Each corner of a parts washer's tank needs a piece that joins the leg to a 2 mm plate under the tank's floor. The leg is an upright angle outside this piece; from its inner corner and the plate's underside, each of its two faces is 75 mm wide inside and has 7 mm holes for M6 screws at 16.5 and 56.5 mm, 25 mm down, and the plate reaches 77 x 76 mm inward from the same corner. On an uneven floor one leg may carry 980 N, cleaner drips here, and with four to a washer we need 12,000 a year.

At 12,000 a year a blanking die pays, so the bracket is blanked and pierced from 2 mm DC01 and then bent. Bare DC01 would rust where cleaner drips, so the bracket is painted with the tank after welding.

It is an upright angle with 72 mm faces, 40 mm high, that fits inside the leg. Its upper edges turn in as 18 mm flanges. They have 14 mm of flat width for spot welds to the plate, so no screw goes through the tank's floor.

The flanges are mitred, with 1.4 mm between them, and the corner is cut away for 6 mm so that the three bends do not meet.

Four 7 mm holes match the leg. If the screws carry everything, each takes 980 / 4 = 245 N, and presses on the sheet with 245 / (6 x 2) = 20 MPa. Both faces have the same holes and flanges, so one shape fits all four corners and one die is enough.

The part in FreeCAD (millimetres):

```python
"""Leg bracket, drawn upside down: the origin is the leg's inner corner at the plate's underside, and z points down."""

import FreeCAD as App
import Part
from FreeCAD import Vector
import math

THICK = 2
M6_CLEAR = 7
LEG_FACE = 77
FOOT = 18
BOLT_PITCH = 40
BOLT_DROP = 25
BOLTS = [(LEG_FACE - BOLT_PITCH) / 2, (LEG_FACE + BOLT_PITCH) / 2]
BRACKET_FACE = 72
BRACKET_H = 40


def strip(points, t=THICK):
    """Section of a sheet with a square bend, from the ends and corner of its centre line."""
    start, corner, end = points
    u = (start - corner).normalize()
    v = (end - corner).normalize()
    centre = corner + (u + v) * (1.5 * t)

    def bend(r):
        return [centre - v * r, centre - (u + v) * (r / math.sqrt(2)), centre - u * r]

    outer, inner = bend(2 * t), bend(t)
    start_out, start_in = start - v * (t / 2), start + v * (t / 2)
    end_out, end_in = end - u * (t / 2), end + u * (t / 2)
    edges = [
        Part.LineSegment(start_out, outer[0]).toShape(),
        Part.Arc(*outer).toShape(),
        Part.LineSegment(outer[2], end_out).toShape(),
        Part.LineSegment(end_out, end_in).toShape(),
        Part.LineSegment(end_in, inner[2]).toShape(),
        Part.Arc(inner[2], inner[1], inner[0]).toShape(),
        Part.LineSegment(inner[0], start_in).toShape(),
        Part.LineSegment(start_in, start_out).toShape(),
    ]
    return Part.Face(Part.Wire(edges))


def both_faces(along, z):
    """Screw seats on the two outer faces of a corner angle."""
    return [(Vector(along, 0, z), Vector(0, 1, 0)), (Vector(0, along, z), Vector(1, 0, 0))]


face = BRACKET_FACE
height = BRACKET_H
holes = [(s - THICK, BOLT_DROP) for s in BOLTS]

t, relief = THICK, 3 * THICK
toe = [(relief, relief - 1), (face, relief - 1), (face - 8, FOOT), (FOOT + 1, FOOT)]

angle = strip([Vector(face, t / 2, relief), Vector(t / 2, t / 2, relief), Vector(t / 2, face, relief)], t)
angle = angle.extrude(Vector(0, 0, height - relief))
top_corners = [e for e in angle.Edges
               if abs(e.CenterOfMass.z - height) < 0.01 and abs(e.Length - t) < 0.01]
angle = angle.makeFillet(t, top_corners)

foot = strip([Vector(relief, t / 2, relief), Vector(relief, t / 2, t / 2), Vector(relief, relief - 1, t / 2)], t)
foot = foot.extrude(Vector(face - relief, 0, 0))
outline = Part.makePolygon([Vector(x, y, 0) for x, y in toe + toe[:1]])
foot = foot.fuse(Part.Face(outline).extrude(Vector(0, 0, t)))
other_foot = foot.mirror(Vector(0, 0, 0), Vector(1, -1, 0))
angle = angle.multiFuse([foot, other_foot]).removeSplitter()

for hole in holes:
    for seat, way in both_faces(*hole):
        angle = angle.cut(Part.makeCylinder(M6_CLEAR / 2, t, seat, way))

result = angle
Part.show(result)
```
